This frame carries the clear chuck screen of a drill press and flips up by 120° for drill changes. Datum is the spindle axis at the underside of a fixed holder, against which the frame rests when shut. The hinge axis runs crosswise, 49.5 mm in front and 5 mm below; the holder's cheeks are 31.2 mm apart there, and a hood over the hinge offers its edge as the open stop. The hinge pin is 4 mm, swollen to 4.08 mm in its middle third, and turns in the cheeks. The screen is 2 mm sheet bent to a 39 mm outside radius, with straight sides to 32 mm behind the axis; its top is 4 mm below the datum, and two M4 screws hold it, 75° to each side of the front and 14 mm below the datum. Two tension springs, 33 mm to each side, start 47 mm in front and 8 mm above; each pulls 17 N at 25.6 mm between pegs. They should hold the guard both shut and open. Chips, oil; 5,000 a year.

The frame follows the screen: a horseshoe of 42 mm radius, 26 mm high, with 3 mm walls outside the sheet. A lip at the top covers the sheet's edge, and two 4.5 mm holes take its screws.

ABS is tough and moulds the hinge, pegs and stops in one shot. The mould parts at hinge height, and walls lean 0.6° from there. The pegs lie 7 mm lower and would lock in the lower half, so the parting steps down to the middle of each peg. It lies flat there for 1 mm to each side, as the upper half would otherwise end in a knife edge beside the peg, and its steps lean 4° to shut. Leaning like the rest, the wall over a peg would stand 0.07 mm against the draw. So that strip of wall, 11 mm wide along the curve at the peg's middle and wider upward with the lean of the parting's steps, is thickened outward by 0.15 mm at the peg's middle, running out to nothing at hinge height.

The hinge barrel is 10 mm across and, with its side lugs, 30.9 mm wide between the cheeks. Its 4 mm bore grips the pin's swollen middle, so the pin turns with the frame.

Each spring peg stands 31 mm in front of the axis and 12 mm down. Shut, the springs pull 10 mm off the hinge axis: 2 × 17 × 10 = 340 N mm holds the guard down. After about 80° they cross the hinge and pull it open. Four ribs, 2.4 mm thick, then meet the hood's edge at 120°.

The part in OpenSCAD (millimetres):

```openscad
// Guard frame.

$fn = 192;
eps = 0.01;

DRAFT = 1;
LEAST_DRAFT = 0.6;
SHUT_OFF = 4;  // lean of the parting's steps
MOULD_R = 0.8;
CLEAR_4 = 4.5;
GUARD_HINGE = [-49.5, -5];
GUARD_OPEN = 120;
GUARD_STOP_T = 2.4;
GUARD_STOP_Y = [-13.8, -4.6, 4.6, 13.8];
GUARD_PIVOT_D = 4;
GUARD_PEG = [-31, -12];
GUARD_PEG_D = 4;
GUARD_PEG_HEAD = 5.5;
PEG_LAND = 1;  // flat parting to each side of a peg
GUARD_SPRING_Y = 33;
GUARD_WIRE = 1;
FRAME_R = 42;
FRAME_H = 26;
FRAME_LEG = 33;
FRAME_LIP = 6;
FRAME_T = 3;
FRAME_LUG_Y = 15.45;
SCREEN_R = 39;
SCREEN_SCREW_ANGLE = 105;
SCREEN_SCREW_Z = -14;
SIDES = [-1, 1];

x = GUARD_HINGE[0];
z = GUARD_HINGE[1];

// How far a drafted wall leans over a height.
function lean(height, angle = LEAST_DRAFT) = height * tan(angle);

// An outline in x and z, extruded to both sides of y = 0.
module across(half) {
    rotate([90, 0, 0])
        linear_extrude(2 * half, center = true)
            children();
}

// A round form, drawn out toward +x with straight sides.
module horseshoe() {
    hull()
        for (along = [0, 2 * FRAME_R])
            translate([along, 0, 0])
                children();
}

// A long wall along x that narrows to both sides of the hinge's height.
module wall(y, t) {
    wide = t / 2;
    narrow = wide - lean(FRAME_H);
    translate([2 * x, y, z])
        rotate([90, 0, 90])
            linear_extrude(-2 * x)
                polygon([
                    [-narrow, -FRAME_H], [narrow, -FRAME_H], [wide, 0],
                    [narrow, FRAME_H], [-narrow, FRAME_H], [-wide, 0]
                ]);
}

// The outside of the frame, with drafted ends on its legs.
module frame_body() {
    up = 1 - z;
    down = FRAME_H + z + 1;
    intersection() {
        horseshoe() {
            translate([0, 0, z])
                cylinder(h = -z, r1 = FRAME_R, r2 = FRAME_R - lean(-z));
            translate([0, 0, -FRAME_H])
                cylinder(h = FRAME_H + z, r1 = FRAME_R - lean(FRAME_H + z), r2 = FRAME_R);
        }
        across(2 * FRAME_R)
            polygon([
                [-2 * FRAME_R, z - down],
                [FRAME_LEG - lean(down), z - down],
                [FRAME_LEG, z],
                [FRAME_LEG - lean(up), z + up],
                [-2 * FRAME_R, z + up]
            ]);
    }
}

// The fillets between a lug and the round of the frame.
module lug_fillets() {
    for (way = SIDES) {
        cy = FRAME_LUG_Y - FRAME_T / 2 + way * (FRAME_T / 2 + MOULD_R);
        c = [-sqrt(pow(FRAME_R + MOULD_R, 2) - cy * cy), cy];
        difference() {
            translate([0, 0, 2 * z])
                linear_extrude(-2 * z)
                    polygon([c, c - [0, way * FRAME_T], c * (1 - FRAME_T / norm(c))]);
            translate([c[0], c[1], z])
                for (half = [0, 1])
                    mirror([0, 0, half])
                        cylinder(h = eps - z, r1 = MOULD_R, r2 = MOULD_R + lean(eps - z));
        }
    }
}

module lugs() {
    intersection() {
        for (side = SIDES)
            wall(side * (FRAME_LUG_Y - FRAME_T / 2), FRAME_T);
        across(2 * FRAME_R)
            hull()
                for (end = [x, 0])
                    translate([end, z])
                        circle(-z);
    }
    for (side = [0, 1])
        mirror([0, side, 0])
            lug_fillets();
}

// the stops of the open guard
module stops() {
    reach = (FRAME_H + z) / tan(180 - GUARD_OPEN);
    intersection() {
        for (y = GUARD_STOP_Y)
            wall(y, GUARD_STOP_T);
        across(FRAME_LUG_Y)
            polygon([[x, z], [x + reach, z], [x + reach, -FRAME_H]]);
    }
}

// One on each side; its neck takes a hook of a guard spring.
module guard_pegs(at, root) {
    inner = GUARD_SPRING_Y - 1.5 * GUARD_WIRE;
    outer = GUARD_SPRING_Y + 1.5 * GUARD_WIRE;
    for (side = SIDES)
        translate([at[0], 0, at[1]])
            rotate([-90 * side, 0, 0])
                for (p = [
                    [GUARD_PEG_HEAD, root, inner],
                    [GUARD_PEG_D, inner, outer],
                    [GUARD_PEG_HEAD, outer, outer + 1.5]
                ])
                    translate([0, 0, p[1]])
                        cylinder(d = p[0], h = p[2] - p[1]);
}

// The wall over the pegs, drafted from their middle, to which the parting steps down.
module peg_walls() {
    middle = GUARD_PEG[1];
    foot = GUARD_PEG_HEAD / 2 + PEG_LAND;
    top = foot + lean(z - middle, SHUT_OFF);
    intersection() {
        translate([0, 0, middle])
            cylinder(h = z - middle, r1 = FRAME_R + lean(z - middle), r2 = FRAME_R);
        across(2 * FRAME_R)
            translate([GUARD_PEG[0], 0])
                polygon([[-foot, middle], [foot, middle], [top, z], [-top, z]]);
    }
}

// The room of the screen, under the frame's lip.
module frame_core() {
    horseshoe() {
        translate([0, 0, -FRAME_T - MOULD_R])
            rotate_extrude()
                translate([SCREEN_R + lean(MOULD_R) - MOULD_R / cos(LEAST_DRAFT), 0])
                    circle(MOULD_R, $fn = 48);
        translate([0, 0, -FRAME_T - FRAME_H])
            cylinder(h = eps, r1 = SCREEN_R + lean(FRAME_H), r2 = SCREEN_R + lean(FRAME_H - eps));
    }
}

// The opening inside the lip.
module lip_core() {
    r = SCREEN_R - FRAME_LIP;
    horseshoe()
        translate([0, 0, -FRAME_T - eps])
            cylinder(
                h = FRAME_T + 2 * eps,
                r1 = r - lean(FRAME_T + eps, DRAFT),
                r2 = r + lean(eps, DRAFT)
            );
}

// Parted at the height of its hinge, whose barrel grips the pivot, and at the pegs' middle.
module frame_moulding() {
    difference() {
        union() {
            frame_body();
            lugs();
            across(FRAME_LUG_Y - 1)
                translate(GUARD_HINGE)
                    circle(-z);
            stops();
            guard_pegs(GUARD_PEG, FRAME_LUG_Y);
            peg_walls();
        }
        frame_core();
        lip_core();
    }
}

difference() {
    frame_moulding();
    across(FRAME_R)
        translate(GUARD_HINGE)
            circle(d = GUARD_PIVOT_D);
    // the screws that hold the screen in the frame
    for (side = SIDES)
        rotate([0, 0, side * SCREEN_SCREW_ANGLE])
            translate([SCREEN_R - 1, 0, SCREEN_SCREW_Z])
                rotate([0, 90, 0])
                    cylinder(d = CLEAR_4, h = FRAME_T + 2);
}
```
